- Covers the left drive wheel of a floor robot and holds its swing arm down in the chassis.
- Datum: x from the robot's mid-plane, y rearward from the axle, z from the floor.
- Chassis: flat seat at z = 35, with screw bosses at (110, 46.5), (150, 8) and (97, −79). It holds the lower half of the arm's bearings.
- Arm pivot at y = −55, z = 35: a 31.6 mm journal at x = 101 to 104.4, and a 4 mm pin at x = 142 to 145.7.
- Wheel: 70 mm across, x = 106 to 124, axle at z = 35 when up.
- Arm: its top must stop at z = 60, with about 20 N. A horn, 10 × 3.2 mm at x = 139.6, rises to z = 75.5 and swings 28 degrees rearward, where it must stop too.
- A spring needs an anchor at y = 26, z = 71.5; pull 11 N.
- A lever switch with holes 6.5 mm apart sits at (129.4, −28.1, 66). The horn's side lug must reach it.
- Ceiling at z = 76. Dust and hair. 300,000 a year.

One moulding can be hood, bearing cap, stop and spring anchor, which leaves only three screws to the chassis. Glass-filled PA6 suits the bearings and the steady spring pull.

The parting plane at z = 35 passes through the pivot, so each bearing is a plain half round that the core forms: 31.9 mm for the journal and 4.2 mm for the pin.

Over the arm the roof is flat, 2 mm thick, with its underside at z = 60, and is itself the upper stop. Over the wheel it becomes an arch of 37 mm inner radius, 2 mm clear of the tyre.

The horn passes through a slot whose rear end, at y = −35, catches it after 28 degrees. A wider opening lets the lug through. A notched post holds the spring's hook, and two small posts carry the switch.

The model, in build123d:

```python
"""Left wheel housing."""

import functools
import math
from build123d import *

WALL = 2.0
DRAFT, TALL_DRAFT = 1.0, 0.6
PILOT = 2.3
CLEAR = 3.2
EAR = 9.0
SEAM_Z = 35.0
WHEEL_D = 70.0
WHEEL_W = 18.0
TRACK = 230.0
AXLE_Z = WHEEL_D / 2
ARM_L, ARM_DROP = 55.0, 28.0  # pivot to axle; degrees
ARM_X = TRACK / 2 + WHEEL_W / 2 + 1  # the motor's face, from which the arm's own z runs outboard
ARM_DEEP = 13.0
ARM_JOURNAL = 31.6
ARM_PIN = 4.0
HORN_W, HORN_T, HORN_R = 10.0, 3.2, 36.5
WELL = (101.8, 144.4, -76.0, 41.0)  # outside of the wheel well: x0, x1, y0, y1
ARM_ROOF, WHEEL_ROOF = 60.0, 72.0  # undersides
WELL_SCREWS = [(110.0, 46.5), (150.0, 8.0), (97.0, -79.0)]
ANCHOR_Y = 22.0
ANCHOR_NOTCH = 4.0
LUG_FACE, LUG_L = 2.0, 5.5  # on the horn; it presses the wheel-drop switch in the arm's last 2.7 degrees
SWITCH_X = 129.4
SWITCH_Y = -28.1
SWITCH_Z = 66.0


def polar(r, angle, at=(0, 0)):
    return at[0] + r * math.cos(math.radians(angle)), at[1] + r * math.sin(math.radians(angle))


def slope(height, draft=DRAFT):
    return height * math.tan(math.radians(draft))


def facing_up(wire):
    face = Face(wire)
    return face if face.normal_at().Z > 0 else -face


def poly(points, r=0):
    face = facing_up(Wire.make_polygon([(*p, 0) for p in points]))
    return facing_up(face.fillet_2d(r, face.vertices()).outer_wire()) if r else face


def rect(x0, x1, y0, y1, r=0):
    (x0, x1), (y0, y1) = sorted((x0, x1)), sorted((y0, y1))
    return poly([(x0, y0), (x1, y0), (x1, y1), (x0, y1)], r)


def path(*points):
    """A closed outline. A point in a list lies on an arc between its neighbours."""
    spots, edges = [*points, points[0]], []
    for k, spot in enumerate(spots[1:], 1):
        if isinstance(spots[k - 1], list):
            edges.append(Edge.make_three_point_arc(spots[k - 2], tuple(spots[k - 1]), spot))
        elif not isinstance(spot, list):
            edges.append(Edge.make_line(spots[k - 1], spot))
    return facing_up(Wire(edges))


def hull(*circles, grow=0.0):
    """The band round circles (x, y, r), listed anticlockwise."""
    normals = []
    for (ax, ay, ar), (bx, by, br) in zip(circles, circles[1:] + circles[:1]):
        normals.append(math.degrees(math.atan2(by - ay, bx - ax) - math.acos((ar - br) / math.hypot(bx - ax, by - ay))))
    points = []
    for k, (x, y, r) in enumerate(circles):
        start, sweep = normals[k - 1], (normals[k] - normals[k - 1]) % 360
        points += [polar(r + grow, start, (x, y)), list(polar(r + grow, start + sweep / 2, (x, y))), polar(r + grow, start + sweep, (x, y))]
    return path(*points)


def slot(a, b, width):
    return hull((*a, width / 2), (*b, width / 2))


def prism(outline, z0, z1, draft=DRAFT):
    """The outline at z0, narrowing toward z1; a negative draft widens it."""
    start = Plane((0, 0, z0), (1, 0, 0), (0, 0, 1 if z1 > z0 else -1))
    solid = Solid.extrude(outline.moved(Location((0, 0, z0))), (0, 0, z1 - z0))
    return solid.draft([f for f in solid.faces() if abs(f.normal_at().Z) < 0.5], start, draft) if draft else solid


def post(at, d, z0, z1, draft=DRAFT):
    """A round of diameter d at z0, narrowing toward z1; a negative draft widens it."""
    start, high = Plane((*at, z0), (1, 0, 0), (0, 0, 1 if z1 > z0 else -1)), abs(z1 - z0)
    return Solid.make_cone(d / 2, d / 2 - slope(high, draft), high, start) if draft else Solid.make_cylinder(d / 2, high, start)


def pin(at, d, z0, z1):
    return post(at, d, z0, z1, 0)


def block(x0, x1, y0, y1, z0, z1):
    return prism(rect(x0, x1, y0, y1), z0, z1, 0)


ALONG_X = Location(Plane.YZ)  # outlines in (y, z), heights along +x
FAR = 200.0


def flat(shapes):
    return [s for item in shapes for s in (item if isinstance(item, list) else [item])]


def join(*shapes):
    add(flat(shapes))


def cut(*shapes):
    add(flat(shapes), mode=Mode.SUBTRACT)


def lead_in(at, d, z, way, size=0.4):
    """The chamfer at the mouth of a bore that runs from z upward (way 1) or downward (-1)."""
    return post(at, d + 2 * size + 0.2, z - 0.1 * way, z + (size + 0.05) * way, 45)


def pilots(points, z, depth, d=PILOT):
    """Cored pilot holes with a lead-in; a negative depth runs down from z."""
    return [post(p, d, z, z + depth, TALL_DRAFT) + lead_in(p, d, z, math.copysign(1, depth), 0.3) for p in points]


PIVOT = (-ARM_L, AXLE_Z)  # y, z


def well_outline(inset=0.0):
    x0, x1, y0, y1 = WELL
    return rect(x0 + inset, x1 - inset, y0 + inset, y1 - inset, 5 - inset)


def saddles():
    """Bearings of the left arm, half in the chassis and half in the wheel housing."""
    return [ALONG_X * pin(PIVOT, ARM_JOURNAL + 0.3, WELL[0] - 1, ARM_X), ALONG_X * pin(PIVOT, ARM_PIN + 0.2, ARM_X, WELL[1] + 2)]


HORN_X = ARM_X + ARM_DEEP + HORN_T / 2
NOTCH_Y = ANCHOR_Y + ANCHOR_NOTCH
SWITCH_SCREWS = [(SWITCH_X + s * 3.25, SWITCH_Y) for s in (1, -1)]  # the microswitch's holes


def hood(inset):
    """The wheel housing's outside: low over the arm, round over the wheel."""
    x0, _, _, y1 = WELL
    over_wheel = prism(rect(x0 + inset, ARM_X + 2.6 - inset, -y1, y1 - inset - 0.2), SEAM_Z, FAR / 2,
                       TALL_DRAFT) & (ALONG_X * pin((0, AXLE_Z), 2 * (WHEEL_ROOF - AXLE_Z + WALL - min(inset, WALL)), 0, FAR))
    return prism(well_outline(inset), SEAM_Z, ARM_ROOF + WALL - min(inset, WALL), TALL_DRAFT) + over_wheel


@functools.cache
def wheel_housing():
    roof, drop = ARM_ROOF + WALL, math.radians(ARM_DROP)
    stop_y = HORN_W / 2 / math.cos(drop) + (roof - AXLE_Z) * math.tan(drop) - ARM_L  # the horn meets the slot's end here
    with BuildPart() as housing:
        join(hood(0), [prism(slot(p, (max(min(p[0], WELL[1] - 6), WELL[0] + 6), max(min(p[1], WELL[3] - 6), WELL[2] + 6)), EAR - 1), SEAM_Z, SEAM_Z + WALL) for p in WELL_SCREWS])
        cut(hood(2.2))
        join(prism(rect(HORN_X - 1.6, HORN_X + 1.6, ANCHOR_Y, ANCHOR_Y + 11), roof, AXLE_Z + HORN_R + 3.5, TALL_DRAFT))
        join([post(p, 4.4, ARM_ROOF + 1, SWITCH_Z) for p in SWITCH_SCREWS])
        cut(prism(rect(HORN_X - 3, HORN_X + 3, NOTCH_Y, NOTCH_Y + 1.6), AXLE_Z + HORN_R - 0.5, FAR / 2, -DRAFT))  # notch for the spring's hook
        cut(block(HORN_X - HORN_T / 2 - 0.6, HORN_X + HORN_T / 2 + 0.6, -ARM_L - HORN_W / 2 - 0.6, stop_y, ARM_ROOF, roof))
        cut(block(ARM_X + ARM_DEEP - LUG_L - 0.6, HORN_X, -ARM_L - 1.6, -ARM_L + LUG_FACE + 0.7, ARM_ROOF, roof))  # lets the lug through
        cut(saddles(), [pin(p, CLEAR, SEAM_Z, SEAM_Z + WALL) for p in WELL_SCREWS], pilots(SWITCH_SCREWS, SWITCH_Z, -4.8, 1.45))
    return housing.part


result = wheel_housing()
```
